Warm air from a stack of power shelves leaves through a duct behind them. Design the duct's left wall.

Datum: middle of the stack's front lower edge; x right, y rearward, z up, mm.

- Shelves end at y 345; a box begins above at z 444.5.
- Tie plates lie against the wall's outside at x -221.5. Their M4 screws enter at y 384 and 399, z 29.4 + 44.45n (n = 0 to 9), and at y 520/572/624, z 419.5.
- The rear cover's inner face is y 648.5; M3 screws at x -211, z 35/160/285/410.
- The duct's floor plate has its underside at z 1.9 and threads for M3 screws from below at x -211, y 365/495/625. Nothing may pass below z 0.
- Bolt heads of the earthed 48 V return reach x -205.3 near y 393; keep 10 mm from them.
- It carries only the cover and floor plate. Air may reach 60 °C.
- Quantity: 300 a year.

One folded sheet can offer a face to every neighbour. I use 1.5 mm galvanised steel, punched, tapped and bent, which needs no dedicated tool at 300 a year.

- The web lies flat against the ties at x -221.5. It stops 1 mm short of the shelves and of the box above, so it does not fight their tolerances.
- A 20 mm rear flange takes the cover and a 20 mm bottom flange carries the floor plate. The two stop short of each other at the corner, so the bends do not collide.
- Screws from outside need thread in thin sheet. Drawn collars add 1.3 mm, for 2.8 mm in all: four turns of M4.
- The collars point inward and end at x -218.7, 13 mm from the return's bolt heads.
- The bottom holes are countersunk. The screw rims stand 0.35 mm below the flange's face at z 0.4, and so stay above z 0.

The model, in CadQuery:

```python
"""Left duct side."""

import cadquery as cq

U = 44.45
ROWS = 10
HALF = 221.5
DEPTH = 650
THIN = 1.0
SHEET = 1.5
INNER = HALF - SHEET
BACK = DEPTH - SHEET
LIP = 20
CLEAR = {3: 3.4, 4: 4.5, 6: 6.6, 8: 9, 10: 11}
SUNK = {3: 5.6, 4: 7.4}
COLLAR = {THIN: 1.1, SHEET: 1.3}
ROW_GAP = 0.8
SHELF_D = 345
SHELVES_Z = [ROW_GAP / 2 + U * i for i in range(ROWS)]
BOX_Z = ROWS * U
DUCT_COLUMNS = (384, 399)
DUCT_Z = 29
CORNER_Y = 572
CORNER_COLUMNS = (-52, 0, 52)
CORNER_Z = 25

REAR_DUCT = [(y, DUCT_Z + h) for h in SHELVES_Z for y in DUCT_COLUMNS]
CORNER_DUCT = [(CORNER_Y + y, BOX_Z - CORNER_Z) for y in CORNER_COLUMNS]
DUCT_Y, DUCT_Z0, DUCT_H, SEAM_X = SHELF_D + 1, SHELVES_Z[0], BOX_Z - 1, 211
DUCT_FLOOR_HOLES = [(y, -SEAM_X) for y in (365, 495, 625)]
VENT_HOLES = [(-SEAM_X, z) for z in (35, 160, 285, 410)]
BEND = 2 * SHEET  # outer bend radius


def collars(body, face, points, thread, t):
    """Drawn and tapped collars, rising from the face."""
    rims = face.pushPoints(points).circle((thread + t) / 2).extrude(COLLAR[t])
    bores = (
        face.workplane(offset=-t)
        .pushPoints(points)
        .circle(thread / 2)
        .extrude(t + COLLAR[t])
    )
    return body.union(rims).cut(bores)


# side sheet with its rear flange
side = (
    cq.Workplane("XY", origin=(0, 0, DUCT_Z0 + BEND))
    .moveTo(-HALF, DUCT_Y)
    .lineTo(-HALF, BACK - BEND)
    .tangentArcPoint((-HALF + BEND, BACK), relative=False)
    .lineTo(-HALF + LIP, BACK)
    .lineTo(-HALF + LIP, BACK - SHEET)
    .lineTo(-HALF + BEND, BACK - SHEET)
    .tangentArcPoint((-INNER, BACK - BEND), relative=False)
    .lineTo(-INNER, DUCT_Y)
    .close()
    .extrude(DUCT_H - DUCT_Z0 - BEND)
)

# the same sheet with its bottom flange
bottom = (
    cq.Workplane("XZ", origin=(0, DUCT_Y, 0))
    .moveTo(-HALF, DUCT_H)
    .lineTo(-HALF, DUCT_Z0 + BEND)
    .tangentArcPoint((-HALF + BEND, DUCT_Z0), relative=False)
    .lineTo(-HALF + LIP, DUCT_Z0)
    .lineTo(-HALF + LIP, DUCT_Z0 + SHEET)
    .lineTo(-HALF + BEND, DUCT_Z0 + SHEET)
    .tangentArcPoint((-INNER, DUCT_Z0 + BEND), relative=False)
    .lineTo(-INNER, DUCT_H)
    .close()
    .extrude(-(BACK - BEND - DUCT_Y))
)
side = side.union(bottom)

side = collars(
    side, cq.Workplane("YZ", origin=(-INNER, 0, 0)), REAR_DUCT + CORNER_DUCT, 4, SHEET
)
side = collars(
    side, cq.Workplane("XZ", origin=(0, BACK - SHEET, 0)), VENT_HOLES, 3, SHEET
)

# countersinks from below; local x runs along Y
underside = cq.Plane(origin=(0, 0, DUCT_Z0), xDir=(0, 1, 0), normal=(0, 0, -1))
side = (
    side.copyWorkplane(cq.Workplane(underside))
    .pushPoints(DUCT_FLOOR_HOLES)
    .cskHole(CLEAR[3], SUNK[3], 90, depth=SHEET)
)

result = side
```
